Holds four AAA cells (10.5 x 44.5 mm) in a toy robot's round head. Datum: head centre; x left, y back, z up.

- Cells lie along x, two by two, around y = 0, z = 10.7, and go in from the rear.
- Room: a sphere of 34.5 mm radius; nothing in front of y = -13.
- Contacts: 0.2 mm strips at both ends, pushed in from the rear. One bridge at the left rear has a sprung lance. The other four have 2 mm tags with 2.9 mm barbs, which pass forward at z = 4.9 and 16.5 and catch behind a 1.2 mm wall.
- Both left tags carry leads that end in one fitted plug, 5.8 x 4.5 mm. It must pass too.
- Cover screws: M2, along y, at x = 0: z = -4.4 (cover's boss ends at y = 30.4) and z = 25.8 (y = 19.8). Opened often. They are captive: a 0.4 mm clip lies in front of each boss, and the thread runs from 2.7 to 4.7 mm in front of the boss's end.
- Each cell is pressed with about 4 N.
- A ribbon's knot needs an anchor at the upper rear edge.
- No soldering, no glue; poles marked. 100,000 a year.

Cells and contacts enter from the rear, so the tray is an open box, injection moulded in ABS with 1.2 mm walls. Inside it is 47.6 x 22 mm: a 44.5 mm cell leaves 1.5 mm at each end for a contact and its spring. The corners are trimmed to the head's sphere.

The contacts slide in behind lips that leave 0.35 mm for the 0.2 mm strip. Slots in the floor pass the tags, and the barbs catch behind it. The lance snaps into a window in the left wall.

The plug is the largest thing to pass. A window 5 mm wide and 13.8 mm high lets it through end on, and both left slots open into it, so each lead slips sideways into place.

Screws that are opened often would wear out threads in plastic. Two lugs therefore hold M2 steel nuts, pressed into slots from the side. ISO 4032 allows 3.82 to 4 mm across flats: a plain slot of 3.96 mm would grip only the largest nuts, and a smaller one could slide out when its screw is undone. So each slot is 4.1 mm wide and has a crush rib on both flats, with 3.7 mm between the ribs. They are 0.12 mm too tight for the smallest nut and 0.3 mm for the largest. The ribs run along the nut's way in, so that the mould's slide can leave the slot.

Plus and minus signs are sunk 0.3 mm into the floor, for the front pair of cells. The rear pair lies the other way round, and has its signs on the cover. A notch in the upper edge takes the ribbon's knot.

The part in CadQuery (millimetres):

```python
"""Battery tray. About the head's centre. The contacts slide in behind lips at both ends, until their barbs catch."""

import math
import cadquery as cq

WALL = 1.5  # shells
DRAFT = 1.0
FINE = 0.7  # draft of ribs and inner walls
PLAY = 0.1  # a side, in running fits
CLEAR_D = 2.4
HEAD_R = 36
CELL_D = 10.3
CELL_PITCH = 10.8
TRAY_Z, TRAY_X, TRAY_H, TRAY_FLOOR, TRAY_WALL = 10.7, 23.8, 11, -10.9, 1.2  # its middle, half sizes inside, and floor
LEAD_WINDOW = (17, 22)  # its edges along x; it passes the terminals' plug, a JST PHR-2 of 5.8 x 4.5
TRAY_SIGN_X = 14
COVER_SCREWS = (-4.4, 25.8)  # heights
COVER_SEATS = (30.4, 19.8)  # y of their bosses' faces
E_CLIP_T = 0.4
NUT_FLATS, NUT_T, NUT_DEEP, LUG_L = 4, 1.6, 2.8, 6  # ISO 4032 M2; depths from the cover's bosses
NUT_GRIP, NUT_RIB = 3.7, 0.5  # between the crush ribs, and their width; nuts measure 3.82 to 4
STRIP_T = 0.2
CONTACT_BACK = 8.8
CONTACT_OFF = 0.4
CROSS_FRONT = -2.9
TONGUE_W = 3.2
TONGUE_BEND = 0.8
BEND_K = 0.43
LANCE, LANCE_ROOT = [(7, 6.4)], -1  # bent outward, it catches in a window of the tray
RIBBON_X = -7
RIBBON_Y = 20


def slope(angle):
    return math.tan(math.radians(angle))


ROW, REACH = CELL_PITCH / 2, CELL_PITCH / 2 + CONTACT_OFF  # of cells and contacts, from the bay's middle


def front(y):
    """Workplane for (x, z); lengths count forward, along -y."""
    return cq.Workplane("XZ", origin=(0, y, 0))


def block(x0, x1, z0, z1, start, end, draft=0):
    """A box that runs along y from start to end, either way; draft narrows it as it goes."""
    plane = cq.Plane(
        origin=((x0 + x1) / 2, start, (z0 + z1) / 2),
        xDir=(1, 0, 0),
        normal=(0, math.copysign(1, end - start), 0),
    )
    return cq.Workplane(plane).rect(abs(x1 - x0), abs(z1 - z0)).extrude(abs(end - start), taper=draft)


def mirrored(points):
    """Points on one side of the first axis, followed by their images on the other."""
    return points + [(u, -v) for u, v in points[::-1] if v]


def bay(more):
    """The cells' room, open to the rear; its upper front corner follows the cell."""
    flare, floor, top = 46 * slope(0.5), TRAY_FLOOR - more, TRAY_Z + TRAY_H + more
    half = TRAY_X + more + flare
    room = block(-half, half, 2 * TRAY_Z - top - flare, top + flare, floor + 46, floor, 0.5)
    y, z, r = -ROW, TRAY_Z + ROW, CELL_D / 2 + 0.42 + more
    corner = (
        cq.Workplane("YZ")
        .moveTo(y, top + 1)
        .lineTo(y, z + r)
        .threePointArc((y - r * math.sqrt(0.5), z + r * math.sqrt(0.5)), (y - r, z))
        .lineTo(floor - 1, z)
        .lineTo(floor - 1, top + 1)
        .close()
        .extrude(30, both=True)
    )
    return room.cut(corner)


def pole_signs(way, x, depth):
    """A plus and a minus for each of two cells; way is +1 if the upper one has its plus at +x."""
    bars = [(side * x, TRAY_Z + 3.2 * row) for row in (-1, 1) for side in (-1, 1)]
    uprights = [(x * row * way, TRAY_Z + 3.2 * row) for row in (-1, 1)]
    signs = front(TRAY_FLOOR).pushPoints(bars).rect(4, 1).extrude(depth)
    return signs.union(front(TRAY_FLOOR).pushPoints(uprights).rect(1, 4).extrude(depth))


def allowance(angle):
    return math.radians(abs(angle)) * (TONGUE_BEND + BEND_K * STRIP_T)


def flat_length(bends):
    return sum(allowance(angle) + leg for angle, leg in bends)


def side_pockets(long):
    """A slot for each nut and a window for the cross bridge's lance, all open toward +x."""
    half, grip = (NUT_FLATS + PLAY) / 2, NUT_GRIP / 2
    root = ROW + LANCE_ROOT + 0.5
    tip = ROW + LANCE_ROOT + flat_length(LANCE) + 0.2
    pockets = (
        cq.Workplane("YZ", origin=(TRAY_X - 0.2, (root + tip) / 2, TRAY_Z))
        .rect(tip - root, TONGUE_W + 0.8)
        .extrude(long - TRAY_X + 0.2)
    )
    for z, y in zip(COVER_SCREWS, COVER_SEATS):
        slot = mirrored([(-half / math.cos(math.radians(30)), 0), (-half * slope(30), half), (2.2, half), (3.2, half + 0.2), (long, half + 0.2)])
        pocket = front(y - NUT_DEEP).polyline([(x, z + v) for x, v in slot]).close().extrude(NUT_T + PLAY)
        rib = [(-3, grip), (1.2, grip), (2.2, grip + 0.5), (-3, grip + 0.5)]
        for way in (-1, 1):  # a crush rib on each flat, along the nut's way in
            pocket = pocket.cut(
                front(y - NUT_DEEP - (NUT_T + PLAY - NUT_RIB) / 2)
                .polyline([(x, z + way * v) for x, v in rib])
                .close()
                .extrude(NUT_RIB)
            )
        pockets = pockets.union(pocket)
    return pockets


lip, back, slot = TRAY_X - STRIP_T - 0.15, ROW + CONTACT_BACK, 1.1
room = bay(0)
for way in (-1, 1):
    for z in (TRAY_Z - TRAY_H - 0.4, TRAY_Z + TRAY_H + 0.4):
        room = room.cut(block(way * (lip - 1.1), way * lip, z - 1.5, z + 1.5, TRAY_FLOOR, back, 0.5))
    end = back if way < 0 else ROW + CROSS_FRONT - 2 * PLAY  # a T between the rows; at +x it ends where the cross bridge begins
    room = room.cut(block(way * (lip - 1.1), way * lip, TRAY_Z - 1.7, TRAY_Z + 1.7, TRAY_FLOOR, end, 0.5))
    room = room.cut(block(way * (lip - 0.5), way * (TRAY_X + 1), TRAY_Z - 0.65, TRAY_Z + 0.65, TRAY_FLOOR, end, 0.5))

tray = bay(TRAY_WALL)
for z, y in zip(COVER_SCREWS, COVER_SEATS):
    tray = tray.union(block(-3.4, 3.4, z + math.copysign(3.1, z), z - math.copysign(3.6, z), y - E_CLIP_T, y - LUG_L, FINE))
    tray = tray.cut(front(y - E_CLIP_T).center(0, z).circle(CLEAR_D / 2).extrude(LUG_L))
tray = tray.intersect(cq.Workplane("XY").sphere(HEAD_R - WALL - 1.5 * PLAY))
tray = tray.cut(room)
for z, y in zip(COVER_SCREWS, COVER_SEATS):  # notches for the cover's bosses
    tray = tray.cut(block(-4, 4, z - 5, z + 5, y + 8, y - E_CLIP_T, DRAFT))
for start, end in ((1 - TRAY_X, -TRAY_X), (LEAD_WINDOW[0], TRAY_X)):  # slots for the barbed tags; the terminals' open into the window, for their leads
    for z in (TRAY_Z - REACH, TRAY_Z + REACH):
        tray = tray.cut(block(start, end, z - slot, z + slot, TRAY_FLOOR + 1, TRAY_FLOOR - 2))
tray = tray.cut(block(*LEAD_WINDOW, TRAY_Z - REACH, TRAY_Z + REACH, TRAY_FLOOR + 1, TRAY_FLOOR - 2))
tray = tray.cut(side_pockets(TRAY_X + 3))
tray = tray.cut(pole_signs(1, TRAY_SIGN_X, 0.3))
tray = tray.cut(block(RIBBON_X - 0.6, RIBBON_X + 0.6, TRAY_Z + TRAY_H - 1, TRAY_Z + TRAY_H + 3, RIBBON_Y + 8, RIBBON_Y, DRAFT))  # notch for the ribbon's knot

result = tray
```
